About 3 kg of control gear in a driverless truck needs a common carrier on the outside of an upright steel wall. With the front lower fixing as origin, the wall offers four M6 threads at 0 and 247 mm along and 0 and 172 mm up. Cables leave through the wall's window, from 22 to 222 mm along and -4 to 134 mm up. The wall ends at 294 mm; the truck's removable rear cover is at 424 mm, the deck at -31 mm and the roof at 190 mm. Two 10 mm hexagon posts run from the wall's end to the cover, 64 and 154 mm up, their middles 7.5 mm inside the wall's outer face. Cables cross outward behind the wall's end, above 160 mm, and one just before the cover, 36 mm up. It carries a 194 mm top-hat rail (three holes 80 mm apart), a computer (holes 136 x 80 mm), a circuit board (holes 90 x 100 mm) and two fuse holders, 80 x 36 and 50 x 26 mm (holes 92 and 62 mm apart), which a fitter must reach from behind. 150 a year, indoors.

Rail, board and computer stand side by side on the outer face and take 454 mm. The fuses' tail makes the plate 478 mm long, and the fixings make it 200 mm high.

The fuses decide its tail. It runs 118 mm past the end of the wall, so their holders can sit on its inner face, open to the rear once the cover is off. It still stops 12 mm short of that cover. The holders sit between the cover's two posts, and the tail is cut back above and below for the cables that cross there.

Between the two lower fixings a notch 192 mm wide rises 46 mm above them. It leaves the lower part of the wall's window open for the cables.

The plate is 6 mm thick, so M3 and M4 threads can be cut straight into it and no nuts are needed behind. In aluminium it weighs about 1.3 kg, against 3.6 kg in steel. Laser cutting gives the outline and the four 6.6 mm fixing holes. The 15 holes for threads, 2.5 and 3.3 mm wide, are too narrow for it to cut cleanly through 6 mm, so they are drilled and tapped. Anodising finishes the plate.

The model, in FreeCAD:

```python
"""Electrical plate, seen from outside: x runs to the rear, y up, and z = 0 lies on the wall.
The front lower fixing is at (-92, 436). Threads are drawn as plain holes of 3 and 4 mm."""

import math

import FreeCAD as App
import Part
from FreeCAD import Vector

SIDES = (-1, 1)
CLEAR = {3: 3.4, 4: 4.5, 5: 5.5, 6: 6.6, 8: 9, 10: 11, 12: 13.5}
PANEL_T = 6
PANEL_SCREWS = [(x, z) for x in (-92, 155) for z in (436, 608)]
FUSES = {"Main fuse": ((264, 562), (80, 36, 34)), "Control fuse": ((279, 522), (50, 26, 24))}  # on the electrical plate's inner face, just inside the rear cover
COMPUTER_AT, COMPUTER = (222, 530), (124, 100, 50)
BOARD_AT = (92, 550)
BOARD_HOLES = [(a * 45, b * 50) for a in SIDES for b in SIDES]
RAIL_AT = (-61, 545)
RAIL_SCREWS = (-80, 0, 80)


def shifted(points, by):
    return [(p[0] + by[0], p[1] + by[1]) for p in points]


def ears(size):
    """Fixing holes of a flanged unit."""
    return [(a * (size[0] / 2 + 6), b * (size[1] / 2 - 10)) for a in SIDES for b in (SIDES if size[1] > 60 else (0,))]


def outline(*corners):
    """A polygon; each corner (x, y, r) is rounded."""
    points = [Vector(x, y, 0) for x, y, r in corners]
    arcs = []
    for i, p in enumerate(points):
        r = corners[i][2]
        u = (points[i - 1] - p).normalize()
        v = (points[(i + 1) % len(points)] - p).normalize()
        half = u.getAngle(v) / 2
        setback = r / math.tan(half)
        middle = p + (u + v).normalize() * (r / math.sin(half) - r)
        arcs.append((p + u * setback, middle, p + v * setback))
    edges = []
    for i, arc in enumerate(arcs):
        edges.append(Part.LineSegment(arcs[i - 1][2], arc[0]).toShape())
        edges.append(Part.Arc(*arc).toShape())
    return Part.Face(Part.Wire(edges))


def drill(shape, points, d, depth):
    return shape.cut([Part.makeCylinder(d / 2, depth, Vector(x, y, PANEL_T - depth)) for x, y in points])


FUSE_SCREWS = [hole for at, size in FUSES.values() for hole in shifted(ears(size), at)]

part = outline((-158, 420, 6), (-66, 420, 3), (-66, 482, 10), (126, 482, 10), (126, 420, 3), (298, 420, 6), (298, 480, 10), (320, 480, 6), (320, 588, 6), (172, 588, 10), (172, 620, 6), (-158, 620, 6)).extrude(Vector(0, 0, PANEL_T))
part = drill(part, PANEL_SCREWS, CLEAR[6], PANEL_T)
part = drill(part, shifted(ears(COMPUTER), COMPUTER_AT) + FUSE_SCREWS + [(RAIL_AT[0] + x, RAIL_AT[1]) for x in RAIL_SCREWS], 4, PANEL_T)
part = drill(part, shifted(BOARD_HOLES, BOARD_AT), 3, PANEL_T)

result = part
Part.show(result)
```
